On the cam shaft of a spring drive, a lever rocks to and fro and winds the shaft on through a ratchet. We need the bearing between the two, 300 a year. The shaft is a 32 mm hexagon with its corners turned to Ø36. Measured along it from the cam's face, the lever lies from 27.5 to 33.5 mm, has a 45 mm bore and is steel. A loose ring, Ø50 and 11.8 mm long with a 45.1 mm bore, fills the space from there to the ratchet wheel, at 45.5 mm.

The lever rocks about 15° at 120 strokes a minute. Winding takes up to 88 N m, pushed in 108 mm from the axis and passed on at about 70 mm by a pawl on the lever, which lies in line with the ratchet wheel, 20 mm beside the lever's middle. When the breaker closes, the shaft spins half a turn inside the standing lever. Grease is renewed only at service.

The forces on the lever are 88/0.108 = 0.8 kN and 88/0.07 = 1.3 kN. Even if they add up, the bearing sees 2.1 kN on 45 × 6 mm, or 7.7 MPa on average. The pawl also tips the lever, with 88/0.07 × 0.02 = 25 N m, so that it leans on one edge of its bore. If only a third of the width carries, that is 23 MPa. Tin bronze bears that against steel with little grease, so the whole sleeve is CuSn12, turned from cast tube.

It is 45.5 mm long and so also keeps cam and ratchet wheel apart. The bore is 36.1 mm and sits on the shaft's turned corners, so no hexagon has to be broached.

The first 27.3 mm is a Ø50 collar, whose shoulder stands 0.2 mm from the lever and holds it sideways. The remaining 18.2 mm is turned to 44.92 mm, which gives the lever 0.08 mm to run and carries the loose ring. The wall there is 4.4 mm. The tipped lever takes up its 0.4 mm between shoulder and ring, and so leans 0.4 × 6/50 = 0.05 mm over its width. That is less than its 0.08 mm, so it doesn't jam in the bore: shoulder and ring hold it, with 25/0.05 = 0.5 kN each.

CAD program (build123d, mm):

```python
"""Rocker sleeve."""

import math
from build123d import *

CAM_CORNERS = 36
CAM_T = 15
FRAME_X = 75
FRAME_T = 6
WHEEL_T = 10
STUD_COLLAR = 12
WHEEL_X = FRAME_X - STUD_COLLAR - WHEEL_T  # the ratchet wheel's near face, from the cam's middle
ROCKER_X = WHEEL_X - STUD_COLLAR - FRAME_T
SLEEVE_D = 45
SLEEVE_BORE = CAM_CORNERS + 0.1
SLEEVE_COLLAR = 50


def outline(corners, plane=Plane.XY):
    """A polygon of corners (u, v) or (u, v, radius)."""
    with BuildSketch(plane) as shape:
        Polygon(*[corner[:2] for corner in corners], align=None)
        for radius in sorted({corner[2] for corner in corners if len(corner) > 2}):
            points = shape.vertices()
            fillet([min(points, key=lambda p: math.dist((p.X, p.Y), corner[:2])) for corner in corners if corner[2:] == (radius,)], radius)
    return shape.sketch


def turn(corners):
    """A body of revolution about z from corners (radius, z) or (radius, z, rounding)."""
    revolve(outline(corners, Plane.XZ), Axis.Z)


def stepped(steps, start=0, edge=0.5):
    """A shaft along z from (diameter, length) steps, with both ends chamfered."""
    corners, z = [], start
    for d, length in steps:
        corners += [(d / 2, z), (d / 2, z + length)]
        z += length
    first, last = steps[0][0] / 2, steps[-1][0] / 2
    turn([(0, start), (first - edge, start), (first, start + edge), *corners[1:-1], (last, z - edge), (last - edge, z), (0, z)])


def sleeve(*steps):
    with BuildPart() as piece:
        stepped(steps, edge=0.3)
        Hole(SLEEVE_BORE / 2)
    return piece.part


result = sleeve((SLEEVE_COLLAR, ROCKER_X - 0.2 - CAM_T / 2), (SLEEVE_D - 0.08, WHEEL_X - ROCKER_X + 0.2))
```
